Design the fixed half of a drone arm's folding hinge; 720 a year, outdoors and wet. Datum: the butting face on the tube's axis, x outward, z up.

- Inboard: a 35 mm tube ending at x = -11.5, with a 3.1 mm hole on top at x = -32 and a drain hole below at -26.5 that must stay open. A liner of 28.8 mm outside diameter, with a 34.8 x 1.5 mm flange, sits against the tube's end.
- Pin: 6 mm, along y, at z = -30. On it are a 12 mm tongue, a 1.6 mm lining on each side and, on the -y side, a sliding shoe 1.5 mm thick with an 8.96 mm boss. The shoe's lip, 12 mm high, lies behind the cheek from x = -9.1 to -11.1 and keeps the shoe from turning.
- Lock: a 3.9 mm coned tip enters at (-4, 20.8, 16) along y, 5.8 mm deep, from a finger that starts at y = 20.8.
- A 4 mm locating pin stands out at (0, -23, 16).
- Folded, a 12 mm bumper rests at z = -20, centred about 14 mm behind the face.

Thrust closes the faces with 59 N m and pulls the pin with 1.3 kN. Springs squeeze the linings with 1,600 N.

Thrust pulls each cheek with about 650 N, 10 mm below its root. On a section 5.9 x 9 mm that bends it at about 80 MPa. Milled 7075 has ample reserve and keeps the pin's hole true to the face.

The cheeks differ on purpose. The +y one is 7.9 mm thick and backs the lining directly, so the spring force passes straight through it to the pin's nut. The -y one has a 9 mm bore in which the shoe slides, with 0.5 mm of play behind it. The springs therefore don't bend the fork.

A split sleeve, 56 mm long with the flange, grips the tube by an M4 screw. An M3 screw in the top ridge enters the tube's hole and sets its angle. The slit reaches past the drain hole. The keel is cut away between clamp and flange, where the bumper lands. The lock's hole is countersunk to 5.6 mm to catch the cone, and its ear ends at 20.5 mm, clear of the finger.

CAD program (OpenSCAD, mm):

```openscad
// Hinge fork.

$fn = 96;
eps = 0.01;

CLEAR_4 = 4.5;
EDGE = 0.5;  // lead-in chamfers
DOWEL_D = 4;
SLEEVE_D = 40;
SLEEVE_BORE = 35.1;
CABLE_BORE = 29;
RIDGE_Z = 22.5;
RIDGE_W = 10;
RIB_Y = 20.5;  // a flat rib along each side
RIB_W = 9;
LUG_Z = -31;
LUG_W = 17;
LUG_L = 16;
LUG_BLEND = 6.5;
LUG_R = 1.5;
SLIT_W = 3;
SLIT_L = 32;
CLAMP_SCREW_Z = -26;
CLAMP_SCREW_CORE = 4;
LIMIT_BACK = 24;  // the limit screw, from the sleeve's mouth
LIMIT_SCREW_CORE = 3;
HINGE_L = 56;
FLANGE_T = 9;
HINGE_SEAT = 10;
BORE_LEAD = 1;
FLANGE_HALF = 29.5;
EAR_Y = 23;
EAR_Z = 16;
EAR_FOOT = 10;
EAR_R = 3;
PIN_Z = -30;
PIN_D = 6;
KNUCKLE = 8.5;  // half its height
KNUCKLE_R = 8;  // its round nose
FORK_W = 31;
TONGUE_W = 12;
ROOT_R = 2.2;
FOOT_R = 12;
LINING_T = 1.6;
SHOE_T = 1.5;
SHOE_PLAY = 0.5;
SHOE_BOSS_D = 9;
FORK_SLOT = TONGUE_W + 2 * LINING_T;  // without the shoe's room
FINGER_Y = 20.8;
FINGER_PLAY = 0.3;
LOCK_X = -4;
LOCK_HOLE_D = 4;
LOCK_HOLE_L = 4.8;
LOCK_HOLE_POINT = 1.14;
LOCK_SINK_D = 5.6;

SHOE_CHEEK = FORK_SLOT / 2 + SHOE_T + SHOE_PLAY;  // from the middle to the cheek that guides the shoe
FORK_LUGS = [[-FORK_W / 2, -SHOE_CHEEK], [FORK_SLOT / 2, FORK_W / 2]];
REACH = FINGER_Y - FINGER_PLAY;

// A round sleeve with a ridge above for the limit screw, a rib on each side, and a keel below for the clamp screw.
module sleeve_outline() {
    offset(r = -LUG_BLEND) offset(delta = LUG_BLEND) {
        hull() {
            circle(d = SLEEVE_D);
            translate([-RIDGE_W / 2, 0]) square([RIDGE_W, RIDGE_Z]);
            square([2 * RIB_Y, RIB_W], center = true);
        }
        offset(r = LUG_R) offset(delta = -LUG_R)
            translate([-LUG_W / 2, LUG_Z]) square([LUG_W, -LUG_Z]);
    }
}

module sleeve() {
    difference() {
        translate([-HINGE_L, 0, 0]) rotate([90, 0, 90])
            linear_extrude(HINGE_L - FLANGE_T + eps) sleeve_outline();
        // the keel ends behind the clamp screw
        translate([-HINGE_L + LUG_L, -SLEEVE_D / 2, -1.5 * SLEEVE_D])
            cube([HINGE_L - LUG_L - FLANGE_T + 1, SLEEVE_D, SLEEVE_D]);
    }
}

// All that is cut from the sleeve, and the bore on through the flange.
module sleeve_cuts() {
    r = SLEEVE_BORE / 2;
    c = CABLE_BORE / 2;
    rotate([0, 90, 0]) rotate_extrude() polygon([
        [0, -HINGE_L - eps],
        [r + EDGE + eps, -HINGE_L - eps],
        [r, -HINGE_L + EDGE],
        [r, -HINGE_SEAT],
        [c, -HINGE_SEAT],
        [c, -BORE_LEAD],
        [c + BORE_LEAD + eps, eps],
        [0, eps]
    ]);
    // clamping slit
    hull()
        for (x = [-SLIT_W, SLIT_L - SLIT_W / 2])
            translate([-HINGE_L + x, 0, LUG_Z - c]) cylinder(d = SLIT_W, h = -LUG_Z);
    // clamp screw: clearance on one side, thread on the other
    translate([-HINGE_L + LUG_L / 2, 0, CLAMP_SCREW_Z]) {
        rotate([90, 0, 0]) cylinder(d = CLEAR_4, h = LUG_W);
        rotate([-90, 0, 0]) cylinder(d = CLAMP_SCREW_CORE, h = LUG_W);
    }
    // limit screw
    translate([-HINGE_L + LIMIT_BACK, 0, 0]) cylinder(d = LIMIT_SCREW_CORE, h = RIDGE_Z + eps);
}

// The butting flange with its ears, out to y = REACH on the lock's side, and the lugs that carry the pin.
module flange_outline() {
    r = SLEEVE_D / 2;
    foot = FORK_W / 2;
    lean = (EAR_FOOT + r) / (FLANGE_HALF - foot);
    difference() {
        offset(r = -FOOT_R) offset(delta = FOOT_R) {
            hull() {
                polygon([
                    [-foot, -r],
                    [foot, -r],
                    [REACH, min((REACH - foot) * lean - r, EAR_FOOT)],
                    [-FLANGE_HALF, EAR_FOOT]
                ]);
                for (y = [-FLANGE_HALF + EAR_R, REACH - EAR_R])
                    translate([y, RIDGE_Z - EAR_R]) circle(EAR_R);
            }
            translate([-foot, PIN_Z - KNUCKLE]) square([FORK_W, KNUCKLE - PIN_Z - r + 1]);
        }
        // the room between the lugs
        offset(r = ROOT_R) offset(delta = -ROOT_R)
            translate([-SHOE_CHEEK, PIN_Z - 2 * KNUCKLE])
                square([SHOE_CHEEK + FORK_SLOT / 2, 2 * KNUCKLE - PIN_Z - r]);
    }
}

// The round nose of a lug, which stands past the butting face.
module knuckle(y0, y1) {
    hull()
        for (s = [-1, 1])
            translate([0, y0, PIN_Z + s * (KNUCKLE - KNUCKLE_R)])
                rotate([-90, 0, 0]) cylinder(r = KNUCKLE_R, h = y1 - y0);
}

// A drilled hole with its point and countersink, down from z = 0.
module lock_hole() {
    r = LOCK_HOLE_D / 2;
    sink = LOCK_SINK_D / 2;
    rotate_extrude() polygon([
        [0, -LOCK_HOLE_L - LOCK_HOLE_POINT],
        [r - 0.1, -LOCK_HOLE_L],
        [r, -LOCK_HOLE_L],
        [r, r - sink],
        [sink + eps, eps],
        [0, eps]
    ]);
}

difference() {
    union() {
        sleeve();
        translate([-FLANGE_T, 0, 0]) rotate([90, 0, 90])
            linear_extrude(FLANGE_T) flange_outline();
        for (lug = FORK_LUGS) knuckle(lug[0], lug[1]);
    }
    sleeve_cuts();
    // hinge pin, and the shoe's boss in one lug
    translate([0, 0, PIN_Z]) {
        rotate([90, 0, 0]) cylinder(d = PIN_D, h = FORK_W + 2 * eps, center = true);
        rotate([90, 0, 0]) cylinder(d = SHOE_BOSS_D, h = FORK_W);
    }
    translate([LOCK_X, REACH, EAR_Z]) rotate([-90, 0, 0]) lock_hole();
    // dowel
    translate([0, -EAR_Y, EAR_Z]) rotate([0, 90, 0])
        cylinder(d = DOWEL_D, h = 2 * FLANGE_T + 2 * eps, center = true);
}
```
